A drone's gyro board is so light that foam alone cannot keep the rotors' vibration out of it. It needs ballast. Datum: the ballast's centre, seen from above.

- Gyro board: 12 × 11 mm with 1 mm corner radii, about 0.4 g with its parts, bare and flat underneath, centred on top.
- Below: two foam strips, 3 × 11 mm with 1 mm corner radii, centred 4.8 mm to either side. Together they have a stiffness of about 2.3 N/mm.
- The rotors shake at about 380 Hz in hover. Board and ballast should resonate under 150 Hz.
- A heat sink stands 7.9 mm ahead of the centre, and must not be touched as the foam gives.
- Every gram shortens the flight, so no more mass than the task needs.
- Must not disturb a compass nearby.
- One per drone, 1,000,000 a year.

On this foam the bare board would resonate at √(2300 / 0.0004) / 2π = 380 Hz, exactly the rotors' rate. To get under 150 Hz the sprung mass must be at least 2.6 g, so the ballast has to bring 2.2 g or more in a small space.

Brass is dense and does not disturb a compass, as steel would. A block of 13 × 12 × 2 mm weighs 2.6 g. With the board that makes 3 g, and a resonance near 140 Hz.

The outline stands out half a millimetre past the board's sides and 0.3 mm past its corners, which protects the board's edge, and it covers both foam strips fully. It leaves 1.9 mm to the heat sink.

The piece is blanked from 2 mm strip in one stroke. The 2 mm corner radii spare the die, and both faces stay flat for the adhesive.

CAD program (CadQuery, mm):

```python
"""Inertial weight."""

import cadquery as cq

IMU_WEIGHT_SIZE, IMU_WEIGHT_T = (13, 12), 2  # 3 g on two strips of foam ring near 140 Hz, a third of the rotors' rate in hover

result = (
    cq.Workplane("XY")
    .box(*IMU_WEIGHT_SIZE, IMU_WEIGHT_T, centered=(True, True, False))
    .edges("|Z")
    .fillet(IMU_WEIGHT_T)
)
```
